A slip clutch on a motor drives a loose crank through this shaft. Datum: the near face of the clutch's slip plate; z runs away from the motor.

- Clutch: 58 mm in diameter, reaching to z = 28. Its slip plate, 6 thick and 60.7 across, has four lugs 11.7 wide out to 69 mm. It slips at 90 N m and is this shaft's only rear support.
- Crank: turns on a flanged bush of 25 mm bore, from z = 46.5 to 58, kept by a circlip. Two 10 mm pins on a 25 mm radius must drive it through curved slots; at home they stand at right angles to the line through the home switches' buttons. Its link pulls with up to 1,820 N at z = 62.
- Front bush: 12 mm bore, z = 81 to 87.
- Two home switches face each other at z = 77, buttons 10.3 mm from the axis. The buttons are 5 mm thick, with a nose rounded to a 2.4 mm radius. One must trip, after 0.5 to 1.3 mm, when the shaft is 10 to 17° off home on its side.
- Outdoors under a cover, 500 a year.

The clutch stands where a rear bearing would be, so the shaft begins as a drum that reaches over it: 70 mm outside, 61 mm inside. Four notches, 12 wide and 6 deep, sit on the slip plate's lugs, which both drive and centre it.

The drum's 12 mm web holds the two driving pins, pressed into reamed holes. At 90 N m each bears 90 / (2 x 0.025) = 1,800 N.

In front follow a 24.9 mm seat for the crank's bush, the circlip's groove, a cam and a 12 mm journal. The journal takes 1,820 x 59 / 81 = 1,326 N, which bends it by only 28 MPa.

The cam's lobe rises 1.7 mm above a 10.3 mm base. At home it stands between the two buttons and presses neither.

All diameters are turned from 75 mm stainless bar; notches and cam are milled. In one piece, the home signal cannot slip against the driving pins.

The part in build123d (millimetres):

```python
"""Crank shaft."""

from math import cos, radians, sin
from build123d import *

BUSH_FLANGE_T = 1.5
DIAL_Y = 929
DIAL_T = 3
DRIVE_T = 10
MOTOR_CRANK_Y = 892
CRANK_SEAT = 25
DOG_D = 10
DOG_R = 25
CLUTCH_Y = 827
CLUTCH_FACE = 17
CLUTCH_PLATE_T, CLUTCH_LUGS, CLUTCH_LUG_W, DRUM_D, DRUM_BORE, DRUM_WEB = 6, 4, 12, 70, 61, 12
DRUM_Y, DRUM_END = CLUTCH_Y + CLUTCH_FACE, MOTOR_CRANK_Y - BUSH_FLANGE_T - 0.15
CIRCLIP_Y = MOTOR_CRANK_Y + DRIVE_T + 0.15
CAM_Y = DIAL_Y - DIAL_T - 1.5
CAM_D = 24
CAM_L = 10
CAM_LIFT = 1.7
CAM_FLANK = 9.85
CAM_SPLAY = 12
JOURNAL_D = 12
DOWEL_PRESS = 0.03  # the hole for a pressed dowel is reamed so much under size
UP = (Align.CENTER, Align.CENTER, Align.MIN)


def swung(u, v, angle):
    a = radians(angle)
    return u * cos(a) - v * sin(a), u * sin(a) + v * cos(a)


def outline(*corners, plane=Plane.XY):
    """A polygon; a third number rounds that corner or, if it is negative, chamfers it."""
    with BuildSketch(plane) as sketch:
        Polygon(*[c[:2] for c in corners], align=None)
        for u, v, edge in (c for c in corners if len(c) == 3):
            (fillet if edge > 0 else chamfer)(sketch.vertices().sort_by_distance((u, v, 0))[0], abs(edge))
    return sketch.sketch


def section(*corners):
    """Half the section of a round piece, as radius and height."""
    return outline(*corners, plane=Plane.XZ)


def both_sides(*corners):
    """The corners of a right half, followed by those of the left."""
    return [*corners, *[(-c[0], *c[1:]) for c in corners[::-1]]]


def home_cam():
    """At home its lobe stands between the two home switches; 10 to 17 degrees off home it trips the one on that side."""
    with BuildSketch() as sketch:
        add(outline(*both_sides(swung(CAM_FLANK, 0, -CAM_SPLAY), swung(CAM_FLANK, CAM_D, -CAM_SPLAY))))
        Circle(CAM_D / 2, mode=Mode.INTERSECT)
        Circle(CAM_D / 2 - CAM_LIFT)
    return sketch.sketch


r, drum, bore, journal = CRANK_SEAT / 2 - 0.05, DRUM_D / 2, DRUM_BORE / 2, JOURNAL_D / 2 - 0.04
seat, clip, cam, end = (y - DRUM_Y for y in (DRUM_END, CIRCLIP_Y, CAM_Y, DIAL_Y + 3))
with BuildPart() as p:
    revolve(section((bore, 0, -0.5), (drum, 0, -0.5), (drum, seat, -0.5), (r, seat), (r, clip), (11.95, clip), (11.95, clip + 1.3), (r, clip + 1.3), (r, clip + 4),
                    (CAM_D / 2, clip + 4), (CAM_D / 2, cam), (journal, cam), (journal, end - 0.8), (journal - 0.8, end), (0, end),
                    (0, seat - DRUM_WEB), (bore, seat - DRUM_WEB)), Axis.Z)
    with BuildSketch(Plane.XY.offset(cam)):
        Circle(CAM_D)
        add(home_cam(), mode=Mode.SUBTRACT)
    extrude(amount=-CAM_L, mode=Mode.SUBTRACT)
    with PolarLocations(drum, CLUTCH_LUGS):
        Box(drum / 2, CLUTCH_LUG_W, CLUTCH_PLATE_T, align=UP, mode=Mode.SUBTRACT)  # notches for the plate's lugs
    with PolarLocations(DOG_R, 2, 90):
        Hole((DOG_D - DOWEL_PRESS) / 2)

result = p.part
```
